Coolant spilt on top of a chiller runs off a skirt at the rear, above the mains switch, inlet and a thermostat knob, and has to be led past them. Taking the midpoint between two fixing pilots 40 mm apart in the rear panel as datum, the skirt's edge is 14 mm above and 2 mm out from the panel, and the switch's frame begins 19.5 mm below, its rocker standing 8 mm out. The parts beneath are centred on the datum, up to 44 mm wide, and the knob stands out 20 mm; the switch must stay within a finger's reach. Fixing is by 3.5 mm tapping screws, and 1,500 pieces are needed a year.

A small roof folded from 1 mm DC01 steel is enough, since it carries only drips. It is laser-cut, bent twice and powder-coated.

The fixing strip is 60 × 16 mm with two 4 mm holes. At 60 mm wide it overlaps the widest part below by 8 mm on each side.

From the strip's lower edge a 30 mm leg slopes outward, 20° below horizontal, so water runs to its outer edge. That edge is about 30 mm from the panel, 10 mm beyond the knob. It ends roughly level with the top of the switch's frame, which leaves the rocker open to a finger from behind.

A straight cord connector in the inlet stands out some 40 mm with its cord, 10 mm past the leg's edge, so a plain edge would drip on it. A second bend therefore turns up a 6 mm lip along that edge, square to the leg, and water leaves at the two ends, 30 mm from the middle and 8 mm clear of the inlet. With the lip the hood stands out 33 mm. The lip's bend is level, so a few drops stay in it.

Water that runs down the panel would creep behind a bare strip and out above the switch. The strip's back therefore gets a 3 mm bead of neutral-curing silicone, along its top edge, down both ends and round both holes, before it is screwed on.

The lip's free corners lie where a hand feels for the switch, and square ones in 1 mm sheet could cut it, so they are rounded to 3 mm.

The model, in build123d:

```python
"""Drip hood. The origin is the datum, on the rear panel's outer face; Y points up and Z out from the panel."""

from build123d import *

SKIN = 1
CLEAR = 4
HOOD = (60, 16, 30)
HOOD_BEND = 70  # degrees, from strip to leg
HOOD_LIP = 6
LIP_CORNER = 3
HOOD_SCREWS = (-20, 20)
UP = (Align.CENTER, Align.CENTER, Align.MIN)
Z = Vector(0, 0, 1)


def facing(point, way):
    return Plane(Vector(point), z_dir=way).location


def holes(d, points, way=Z, shift=(0, 0, 0)):
    """Holes through the sheet that lies at each point."""
    with Locations(*[facing(Vector(p) + shift, way) for p in points]):
        Cylinder(d / 2, 10, mode=Mode.SUBTRACT)


def flange(length, leg, t=SKIN, angle=90):
    """A bend and its leg, rising from an edge that lies along x."""
    with BuildPart() as part:
        with BuildSketch(Plane.YZ):
            with BuildLine():
                bend = JernArc((0, t / 2), (1, 0), 1.5 * t, angle)
                PolarLine(bend @ 1, leg, angle)
            trace(line_width=t)
        extrude(amount=length / 2, both=True)
    return part.part


w, h, reach = HOOD
with BuildPart() as lip:  # sends the water to the hood's two ends
    add(flange(w, HOOD_LIP - 2 * SKIN))
    fillet(lip.edges().group_by(Axis.Z)[-1].filter_by(Axis.Y), LIP_CORNER)
with BuildPart() as hood:
    Box(w, h, SKIN, align=UP)  # its back is sealed to the panel with silicone
    foot = Pos(0, -h / 2) * Rot(0, 0, 180)
    add(foot * flange(w, reach, angle=HOOD_BEND))
    add(foot * Pos(0, 0, 2 * SKIN) * Rot(HOOD_BEND, 0, 0) * Pos(0, reach, -2 * SKIN) * lip.part)  # swung about the first bend's axis to the leg's edge
    holes(CLEAR, [(u, 0) for u in HOOD_SCREWS])

result = hood.part
```
